Please design the sheet for a servo motor's stator core. The stack is 150 mm long and carries twelve coils, one round each tooth, facing a ten-pole rotor 72.6 mm across that needs 0.7 mm of running gap. Expect 0.85 T in the gap.

Outside, the stack is shrunk into an aluminium housing with a 118 mm bore. It must still grip at 100 °C, when the housing has grown 0.11 mm more than the steel.

A winding needle 2.4 mm wide has to enter every slot from the bore. Each coil side needs 63 mm², plus 0.25 mm of film against the iron. A plastic end cap on each tooth is located by a 2.3 mm peg at 55 mm radius. The rotor's own sheets, 67 mm across, should come out of the same strip. For 6,000 motors that makes 1.8 million sheets a year.

At 1.8 million a year this is a progressive die's work, in 0.5 mm M400-50A. I keep the sheet a closed ring: it needs no joining, and its 74 mm bore leaves a disc from which the 67 mm rotor sheet is blanked.

Each tooth gathers flux from 19.4 mm of bore, so at 0.85 T a 10 mm tooth runs at 19.4 x 0.85 / 10 = 1.65 T, about as high as I would take this steel. The slots are 3 mm wide at the mouth, which passes the needle with 0.3 mm each side, and reach out to 52 mm along the tooth to hold both coil sides and the needle's lane.

The outside is 118.18 mm. That gives 0.18 of shrink, of which 0.07 is left at 100 °C before tolerances. The 2.5 mm peg holes lie in the yoke behind the teeth, where the ring is deepest.

The model, in CadQuery:

```python
"""Stator lamination."""

import math
import cadquery as cq

BORE = 118  # the housing's bore, which takes the stator
SHEET = 0.5
STATOR_GRIP = 0.18  # a shrink fit: at 100 C the aluminium housing has given up 0.11 of it
TEETH, STATOR_BORE = 12, 74
TOOTH_PITCH = 360 / TEETH
TOOTH_WIDTH, SHOE_AT, YOKE_AT, SLOT_R = 10, 39.5, 52, 0.5
LANE = 3  # the slot's opening, and the lane between its coils, for a winding needle 2.4 wide
PEG_AT = 55
PEG_HOLE = 2.5


def slope(degrees):
    return math.tan(math.radians(degrees))


def polar(r, degrees):
    return r * math.cos(math.radians(degrees)), r * math.sin(math.radians(degrees))


def turned(point, degrees):
    """A point (x, y) turned about the origin."""
    c, s = polar(1, degrees)
    return point[0] * c - point[1] * s, point[0] * s + point[1] * c


def lane_edge(r):
    """How far the needle's lane lies from the middle of the tooth, at r along the tooth."""
    middle = slope(TOOTH_PITCH / 2)
    return r * middle - LANE / 2 * math.hypot(1, middle)


def slot_middle(r):
    return r, r * slope(TOOTH_PITCH / 2)


def across_slot(half):
    """Corners across a slot about the x axis, from those beside the tooth that points along x; the last lies in the slot's middle."""
    half = [turned(p, -TOOTH_PITCH / 2) for p in half]
    return half + [(x, -y) for x, y in half[-2::-1]]


def from_bore(r, corners):
    """Closes corners across a slot by its opening, which runs in to r."""
    return [(r, -LANE / 2), *corners, (r, LANE / 2)]


def slot_corners():
    """A whole slot: opening, shoe tip, tooth root, yoke."""
    half = [(SHOE_AT, lane_edge(SHOE_AT)), (SHOE_AT, TOOTH_WIDTH / 2), (YOKE_AT, TOOTH_WIDTH / 2), slot_middle(YOKE_AT)]
    return from_bore(STATOR_BORE / 2 - 1, across_slot(half))


# every corner of the slot is rounded but the two inside the bore
slot = (
    cq.Workplane("XY")
    .polyline(slot_corners())
    .close()
    .extrude(SHEET)
    .edges("|Z and (not <X)")
    .fillet(SLOT_R)
)

lamination = (
    cq.Workplane("XY")
    .circle((BORE + STATOR_GRIP) / 2)
    .circle(STATOR_BORE / 2)
    .polarArray(PEG_AT, TOOTH_PITCH / 2, 360, TEETH)
    .circle(PEG_HOLE / 2)
    .extrude(SHEET)
)
for i in range(TEETH):
    lamination = lamination.cut(slot.rotate((0, 0, 0), (0, 0, 1), i * TOOTH_PITCH))

result = lamination
```
